Over the rear double door of each substation module, the wall must be closed up to a sloping roof. The two modules are mirror images, so the roof falls to the left on one and to the right on the other.

Heights are from the foundation.

- The door frame's head is at 2266 mm. Wall piers to either side are 1906 mm apart and show faces 30 mm deep.
- The roof's underside falls from 2935 mm at one pier to 2835 mm at the other.
- A fascia follows the roof. Its soffit meets the wall with its upper face 116 mm below the roof's underside, and its flange lies on the wall down to 143 mm.
- A rafter stands 30 mm behind the wall's outside.
- A lamp of 0.35 kg holds on by magnets inside, centred 450 mm to one side of the doorway's middle, at 2373 mm.
- Rain and probes are kept out to IP23. Yearly need: 120.

One panel should serve both modules, although their roofs slope opposite ways. That works if its top is square and the panel symmetrical. The top must stay below 2835 mm at the low end of the roof, and above the soffit at the high end, which is 2935 - 116 = 2819 mm. I set it at 2831 mm: 4 mm under the roof at one end, 12 mm above the soffit at the other. The wedge between lies hidden behind the fascia.

The sheet is 2 mm DC01, laser-cut and folded. Being steel, it also holds the lamp's magnets.

Both ends are folded back 30 mm, to meet the piers face to face for welding. The lower edge is folded in 28 mm and lies on the door frame's head, which stiffens the long free span over the doorway. The top has no fold. There are no screw holes, because the fascia's flange is welded to the face.

The part in CadQuery (millimetres):

```python
"""Rear gable."""

from math import radians, tan
import cadquery as cq

SHEET = 2
PANEL_R = 4
PANEL_BEND = PANEL_R + SHEET
WALL_X = 2440
BASE_H = 160
PANEL_D = 30  # depth of a wall cassette
TUBE, TUBE_WALL = 50, 2  # posts, beams and rafters, with corners of twice the wall
OUTER_X = WALL_X - PANEL_D - TUBE / 2
EAVE_BEAM_Z, SLOPE = 2827, 3
DOOR_X, OPEN_W, OPEN_H = 1290, 1900, 2100
FRAME_T = 3
SILL_Z = BASE_H + FRAME_T
OPEN_TOP = SILL_Z + OPEN_H
REVEAL = OPEN_W / 2 + FRAME_T  # where the wall ends


def roof_z(x):
    """The underside of the roof, which lies on the outer corner of each beam."""
    return EAVE_BEAM_Z + (OUTER_X + TUBE / 2 - 2 * TUBE_WALL - abs(x)) * tan(radians(SLOPE))


LINTEL_Z = OPEN_TOP + FRAME_T
x0 = -REVEAL
x1 = REVEAL
z0 = LINTEL_Z
z1 = round(roof_z(DOOR_X + REVEAL)) - 5

# Front sheet with a flange bent back at each side
panel_h = z1 - z0 - PANEL_BEND
panel_inside = (
    cq.Workplane("XY", origin=(0, SHEET, z0 + PANEL_BEND))
    .box(x1 - x0 - 2 * SHEET, PANEL_D - SHEET, panel_h, centered=(True, False, False))
    .edges("|Z and <Y")
    .fillet(PANEL_R)
)
panel = (
    cq.Workplane("XY", origin=(0, 0, z0 + PANEL_BEND))
    .box(x1 - x0, PANEL_D, panel_h, centered=(True, False, False))
    .edges("|Z and <Y")
    .fillet(PANEL_BEND)
    .cut(panel_inside)
)

# Bottom flange, between the side bends
flange_w = x1 - x0 - 2 * PANEL_BEND
flange_d = PANEL_D - 2
flange_h = 2 * PANEL_BEND
flange_inside = (
    cq.Workplane("XY", origin=(0, SHEET, z0 + SHEET))
    .box(flange_w, flange_d - SHEET, flange_h - SHEET, centered=(True, False, False))
    .edges("|X and <Y and <Z")
    .fillet(PANEL_R)
)
flange = (
    cq.Workplane("XY", origin=(0, 0, z0))
    .box(flange_w, flange_d, flange_h, centered=(True, False, False))
    .edges("|X and <Y and <Z")
    .fillet(PANEL_BEND)
    .cut(flange_inside)
)

result = panel.union(flange)
```
